Two position-switch mounts on an actuator's rear tube each need a captive nut that slides round the tube and locks anywhere. Radii are from the tube's axis; axial sizes are from the middle of the slot.

The nut runs in a ring track 8.2 mm long, between a fixed neck of 6.8 mm radius and two lips whose inner faces lie at 10.3 mm radius. The slot between the lips is 3.6 mm wide. An M3x8 screw comes radially inward through the slot; its head seats at 15.3 mm radius, on a resin block outside the lips. Tightening it pulls the nut outward against both lips.

Both nuts share the track, and the user wants to bring them within 50 degrees of each other, centre to centre. They see hand-tightening, vibration, and indoor air at 5 to 60 °C. Make it for 40,000 pieces a year.

A full diameter of M3 thread should fit between neck and lips, because users tighten this screw again and again. The nut is therefore solid, from 7.2 to 10.3 mm radius, which gives 3.1 mm of thread.

I press it along its length in stainless powder and sinter it. The section is constant that way, and only the tapped cross hole is cut afterwards.

- The outer face is curved to the lips' 10.3 mm radius, so it bears over its full width.
- It is 7.6 mm long in the 8.2 mm track. About 2 mm lies behind each lip.
- It is 7 mm wide at the outside and tapers to a 5 mm foot. Two nuts then touch at about 9.3 mm radius, 44 degrees apart. With straight sides they would touch at the foot, at 52 degrees, and miss the 50 asked for.
- The flat inner face clears the neck by 0.4 mm.

The part in CadQuery (millimetres):

```python
"""Holding block. A nut that slides behind the lips of the ring slot, outward along +x; its outer face has the track's radius."""

import math
import cadquery as cq

mould_draft = 0.6
lead = 0.3
m3 = 3
flange_t = 5.5
tube_d, tube_len, tube_wall = 24, 22.4, 1.5
nut_w, nut_wing_x = 7, 8.6
nut_len, nut_x, nut_foot = 7.6, 7.2, 5
lip_r = round(tube_d / 2 - (tube_len - flange_t) * math.tan(math.radians(mould_draft)), 2)
track_r = lip_r - tube_wall
track_x = math.sqrt(track_r**2 - (nut_w / 2) ** 2)

nut = (
    cq.Workplane("XY")
    .moveTo(track_x, -nut_w / 2)
    .threePointArc((track_r, 0), (track_x, nut_w / 2))
    .lineTo(nut_wing_x, nut_w / 2)
    .lineTo(nut_x, nut_foot / 2)
    .lineTo(nut_x, -nut_foot / 2)
    .lineTo(nut_wing_x, -nut_w / 2)
    .close()
    .extrude(nut_len / 2, both=True)
    .edges("|Z")
    .fillet(lead)
    .copyWorkplane(cq.Workplane("YZ", origin=(track_r, 0, 0)))
    .hole(m3)
)

result = nut
```
